- The start button in the top of a household robot; a lamp beneath must show through it.
- Heights are above the floor, on the button's own axis.
- Deck: hole 20.4 mm, underside at 74. The button must not come out upward.
- Trim plate on the deck: hole 20.6 mm, top at 79; the button ends level with it.
- Switch below: plunger tip at 72.5, 3.5 mm across, clicks after 0.3 mm. A foam disc, 4 mm across and 1.5 thick, lies between button and plunger and is squeezed to 1.0.
- Nearest obstacles: two screw bosses, their faces 14.8 mm from the axis.
- Finger pressure, skin grease, dust. 100,000 a year.

The lamp rules out an opaque plastic, so the button is smoky polycarbonate, which also stands up to years of pressing. It is injection moulded and gated on the edge of its flange, where nobody sees the mark.

The cap is 20 mm across, which leaves 0.2 mm all round in the deck. A 23 mm flange, 1.2 thick, lies under the deck and overlaps the hole by 1.3 mm, so the button is trapped without any clip.

I keep it hollow: a 1.6 mm top and a skirt of about 1.4 mm pass the light evenly and avoid sink marks. A central stem, 3.4 mm at its end, stops at 73.5. With the foam at 1.0 mm that meets the plunger at 72.5, and the foam takes up the tolerances between them.

A solid stem would be 3.6 mm thick at its root, over twice the 1.6 mm top, and would leave a sink mark in the middle of the face that everybody sees. So the stem has a hole from below, up to 77.4, which widens from 1.8 mm there to 1.9 mm at its mouth to let go of the core pin; that leaves it a wall of 0.75 to 0.9 mm, about half the top's, and still a ring for the foam.

The part in CadQuery (millimetres):

```python
"""Button."""

import cadquery as cq

DECK_Z = 74
TOP_Z = 79
BUTTON_D = 20
BUTTON_STEM_Z = 73.5

r = BUTTON_D / 2
result = (
    cq.Workplane("XZ")
    # The stem is hollow up to the top, which would sink over a solid one
    .polyline([(0, TOP_Z - 1.6), (0.9, TOP_Z - 1.6), (0.95, BUTTON_STEM_Z), (1.7, BUTTON_STEM_Z), (1.8, TOP_Z - 1.6), (r - 1.5, TOP_Z - 1.6), (r - 1.4, DECK_Z - 1.2), (r + 1.5, DECK_Z - 1.2),
               (r + 1.5, DECK_Z), (r, DECK_Z), (r - 0.1, TOP_Z - 0.4), (r - 0.5, TOP_Z), (0, TOP_Z)])
    .close()
    .revolve(360, (0, 0, 0), (0, 1, 0))
)
```
